- Lags the upper part of a heated oil tube and shields fingers from it.
- Datum: top face of the clamp that holds the tube; tube, fitting and hose are on one axis.
- Tube: 16 across, up to height 39.
- Hose fitting: 12 across flats, up to height 56. Its release ring is on top and must be reachable for service.
- Above it a 6 mm hose and a 4.5 mm heating cord leave together, in a wrap about 12 across. The cord lies beside the hose and reaches 7.5 from the axis.
- Keep within 26 across, the width of the clamp's rounded front.
- Temperature: tube up to 90 °C. Warm oil may run over it.
- No load.
- One per machine, so 300 a year.

PTFE stands 90 °C and oil, insulates, and slides. At 300 a year a plain sleeve is quickest turned from bar or tube.

It is 72 long and 20 across, so it covers tube and fitting and shrouds the first 16 of the hose and cord. The bore is 15.92 throughout. That grips the 16 mm tube by 0.08, passes the fitting's corners at about 14 and the cord, which needs just over 15, and lets the sleeve slide up over the wrapped hose when someone needs the release ring. No screw or split is needed.

The wall is 2.04. PTFE grows more than steel: over 60 K the bore opens by about 0.1 more than the tube, so the grip is lost when hot. The sleeve rests on the clamp's top face, so it stays where it is. The top outer edge has a 0.5 chamfer.

The sleeve shields fingers from a brush in passing, not from a grip. With the tube at 90 °C in a room at 20 °C, its outside settles at about 84 °C, and holding it for some seconds burns. A thicker wall is no cure: at the full 26 across it would still be about 76 °C. So the designer of the tool plate, which stands behind the clamp, is asked for a hot-surface sign (ISO 7010 W017): a label 25 wide on the plate's front face, just to the right of the sleeve as the operator sees it. The model still has no sign. The service instructions must carry the rule that the heater must be off and the tube below 50 °C before anyone slides the sleeve.

The part in FreeCAD (millimetres):

```python
"""Barrel. Lags the heated tube (the core) and the hose's fitting above the clamp. It slides up the hose to free the fitting.

Z is up from the tube's lower end, 31 below the clamp's top face.
"""

import FreeCAD as App
import Part
from FreeCAD import Vector

SLIDER_Z = 402
SLIDER_T = 20
BARREL_D = 20
BARREL_BOTTOM = 381
BARREL_L = 103
BARREL_EDGE = 0.5
CORE_D = 16
PTFE_PRESS = 0.08
WAIST_TOP = SLIDER_Z + SLIDER_T / 2 - BARREL_BOTTOM


def turned(outline):
    """Revolves an outline of (radius, z) about Z."""
    points = [Vector(x, 0, z) for x, z in outline]
    section = Part.Face(Part.makePolygon(points + points[:1]))
    return section.revolve(Vector(0, 0, 0), Vector(0, 0, 1), 360)


r, bore = BARREL_D / 2, (CORE_D - PTFE_PRESS) / 2
barrel = turned([(bore, WAIST_TOP), (r, WAIST_TOP), (r, BARREL_L - BARREL_EDGE), (r - BARREL_EDGE, BARREL_L), (bore, BARREL_L)])

result = barrel
Part.show(result)
```
